This encloses the electronics of a fan-cooled drive in a closed cabinet (IP20) and must come off for service; places are x/z in mm, left from its right side and up from its base. Through the front show D-sub ports 12.5 wide at 17.6/115, 17.6/68.7 and 17.6/23.9 (31, 53 and 31 high), a 13 x 104 terminal strip at 36.9/69.5 (with a pull-off guard 14.6 wide on its front), a 35.3 x 10.8 display at 29.7/162.8, 7.2 keys at z 150.2 and x 11, 22, 33, 44, and 2.4 lamps at 8.5/165.5 and 8.5/160.1, while 4.2 press-in posts sit at 11/140, 44/140 and 27.5/172.2. A heat sink closes the left, from x 53 to the rear wall at 179 behind the front, with M3 threads in its ends at z 1 and 178, x 56, 52 and 139 back, the lower ones countersunk 5 wide; an M4 earth stud stands in the base at x 10, 40 back, and the drive must stand flat on a bench.

The heat sink already closes two sides, so one sheet folded three times can close the rest: right side, front, top and bottom. At 3,000 a year, turret punching and folding need no special die. DC01 steel, 1 mm thick, is powder-coated against rust.

- Top and bottom lap over the heat sink's ends, where two screws each hold the cover. Once the terminal guard, which is wider than its opening, is pulled off, the cover slides off toward the front and right.
- The bottom holes are countersunk, so screw heads do not lift the drive off the bench. The countersink narrows from 6.7 mm to 4.7 mm through the whole sheet, because an M3 countersunk socket head may be as small as 5.54 mm: in a 5.4 mm hole it would catch by 0.07 mm a side and could pull through, while here it bears on 0.4 mm a side.
- Port and terminal openings are about 0.5 mm larger a side than what shows through, enough for the boards' position to vary.
- Sixty slots of 3 x 20 mm in the right side let air through. At 3 mm wide they keep fingers out, as IP20 asks.
- The front ends 0.4 mm short of top and bottom, so the folds do not collide.
- The top post's centre is only 3.7 mm from the display opening and 5.4 mm from the front's upper edge, where a press-in post of this size wants about 6 mm. So this post is pressed in while the sheet is still flat, with the press tool backing both edges, or the sheet would bulge and grip it poorly; once folded, the top leaves only 0.4 mm for a tool at the upper edge. The powder coat comes after folding, so the post's thread is plugged for it.

The model, in build123d:

```python
"""Drive cover. The origin is its right front lower corner: x runs to the right, so places left of it are negative; y runs back and z up."""

import math
from build123d import *

UP = (Align.CENTER, Align.CENTER, Align.MIN)
CLEAR = {3: 3.4, 4: 4.5, 5: 5.5}
BOARD_T = 1.6
CASE_W, CASE_D, CASE_H, CASE_T, CASE_R, CASE_RELIEF, CASE_GAP = 55, 179, 179, 1, 1, 3, 0.4
TOP_W, BOTTOM_W, LAP_FROM = 60, 63, 18.5
VENT, VENT_R, VENT_Y, VENT_PITCH, VENTS, VENT_ROWS = (3, 20), 0.5, 66, 7, 15, (20.5, 47.5, 127.5, 154.5)
SINK_FACE = -53
SINK_BASE = 6
CASE_SCREWS = [(SINK_FACE - SINK_BASE / 2, y) for y in (52, 139)]
COVER_STUD = (-10, 40)
STUD_D = 4
PANEL_AT = (-CASE_W / 2, 155.5)
WINDOW, WINDOW_AT = (35.5, 11), (-2.2, 7.3)  # on the panel
BUTTON_D, BUTTONS = 7.2, [(11 * k - 16.5, -5.3) for k in range(4)]
LAMP_D, LAMPS = 2.4, [(19, 10), (19, 4.6)]
PANEL_POSTS = [(-16.5, -15.5), (16.5, -15.5), (0, 16.7)]
PANEL_POST_D = 4.2
STRIP_W = 13
STRIP_L = 104
STRIP_Z = 69.5
PORTS = {"CN3": (115, 24.99, (5, 4)), "CN1": (68.7, 47.04, (13, 12)), "CN2": (23.9, 24.99, (5, 5, 5))}  # D-sub, IEC 60807-3: height, jack posts, rows
PORT_W, PORT_EARS, PORT_PLAY = 12.5, 5.9, 1
LOW_POST, HIGH_POST = 8, 18
POWER_X = SINK_FACE + LOW_POST
CONTROL_X = POWER_X + BOARD_T + HIGH_POST
STRIP_X, PORT_X = POWER_X + BOARD_T + STRIP_W / 2, CONTROL_X + BOARD_T + PORT_W / 2


def shifted(points, at):
    return [(at[0] + p[0], at[1] + p[1], *p[2:]) for p in points]


def corners(points):
    """Each corner (x, y, radius) of a closed outline, as the start, middle and end of its arc, or as one point."""
    out = []
    for before, here, after in zip(points[-1:] + points[:-1], points, points[1:] + points[:1]):
        p, radius = Vector(*here[:2]), here[2] if len(here) > 2 else 0
        a, b = (Vector(*before[:2]) - p).normalized(), (Vector(*after[:2]) - p).normalized()
        half = math.radians(a.get_angle(b)) / 2
        out.append([p + a * radius / math.tan(half), p + (a + b).normalized() * radius * (1 / math.sin(half) - 1), p + b * radius / math.tan(half)] if radius else [p])
    return out


def outline(points, plane=Plane.XY):
    """The sketch of a closed outline with rounded corners."""
    arcs, edges = corners(points), []
    for here, after in zip(arcs, arcs[1:] + arcs[:1]):
        if len(here) == 3:
            edges.append(Edge.make_three_point_arc(*here))
        if (after[0] - here[-1]).length > 1e-6:
            edges.append(Edge.make_line(here[-1], after[0]))
    with BuildSketch(plane) as sketch:
        make_face(edges)
    return sketch.sketch


SUNK_HEAD, SUNK_HOLE = 6.7, 4.7  # an M3 countersunk socket head may be as small as 5.54


def front_windows():
    """Square openings in the cover's front: middle (x, z), width, height."""
    ports = [((PORT_X, z), PORT_W + PORT_PLAY, round(posts + PORT_EARS + PORT_PLAY)) for z, posts, _ in PORTS.values()]
    return [*ports, ((STRIP_X, STRIP_Z), STRIP_W + 1, STRIP_L + 1), (shifted([WINDOW_AT], PANEL_AT)[0], WINDOW[0] + 0.5, WINDOW[1] + 0.5)]


def front_holes():
    """Round openings in the cover's front: diameter, places (x, z)."""
    return [(d, shifted(places, PANEL_AT)) for d, places in ((BUTTON_D + 0.6, BUTTONS), (LAMP_D + 0.6, LAMPS), (PANEL_POST_D, PANEL_POSTS))]


t, r, bend, free = CASE_T, CASE_R, CASE_R + CASE_T, CASE_RELIEF
corner = [(0, free), (0, 0, bend), (-free, 0), (-free, t), (-t, t, r), (-t, free)]
with BuildPart() as cover:
    with Locations((-t, free, free)):  # right side
        Box(t, CASE_D - free, CASE_H - 2 * free, align=Align.MIN)
    extrude(outline(corner, Plane.XY.offset(free)), CASE_H - 2 * free, dir=(0, 0, 1))
    with Locations((-CASE_W, 0, t + CASE_GAP)):  # front
        Box(CASE_W - free, t, CASE_H - 2 * (t + CASE_GAP), align=Align.MIN)
    for wide, z, line in ((BOTTOM_W, 0, corner), (TOP_W, CASE_H - t, [(p[0], CASE_H - p[1], *p[2:]) for p in corner])):
        extrude(outline(line, Plane.XZ.offset(-free)), CASE_D - free, dir=(0, 1, 0))
        extrude(outline([(-free, 0), (-free, CASE_D), (-wide, CASE_D), (-wide, LAP_FROM), (-CASE_W, LAP_FROM), (-CASE_W, 0)], Plane.XY.offset(z)), t, dir=(0, 0, 1))
    with BuildSketch(Plane.YZ):
        with Locations(*[(VENT_Y + k * VENT_PITCH, z) for k in range(VENTS) for z in VENT_ROWS]):
            RectangleRounded(*VENT, VENT_R)
    extrude(amount=-t, mode=Mode.SUBTRACT)
    with BuildSketch(Plane.XZ):
        for at, w, h in front_windows():
            with Locations(at):
                Rectangle(w, h)
        for d, places in front_holes():
            with Locations(*places):
                Circle(d / 2)
    extrude(amount=-t, mode=Mode.SUBTRACT)
    with Locations(COVER_STUD):
        Cylinder(STUD_D / 2, t, align=UP, mode=Mode.SUBTRACT)
    with Locations(*CASE_SCREWS):
        Cone(SUNK_HEAD / 2, SUNK_HOLE / 2, t, align=UP, mode=Mode.SUBTRACT)  # countersunk from below, through the whole sheet
        with Locations((0, 0, CASE_H)):
            Hole(CLEAR[3] / 2, t)

result = cover.part
```
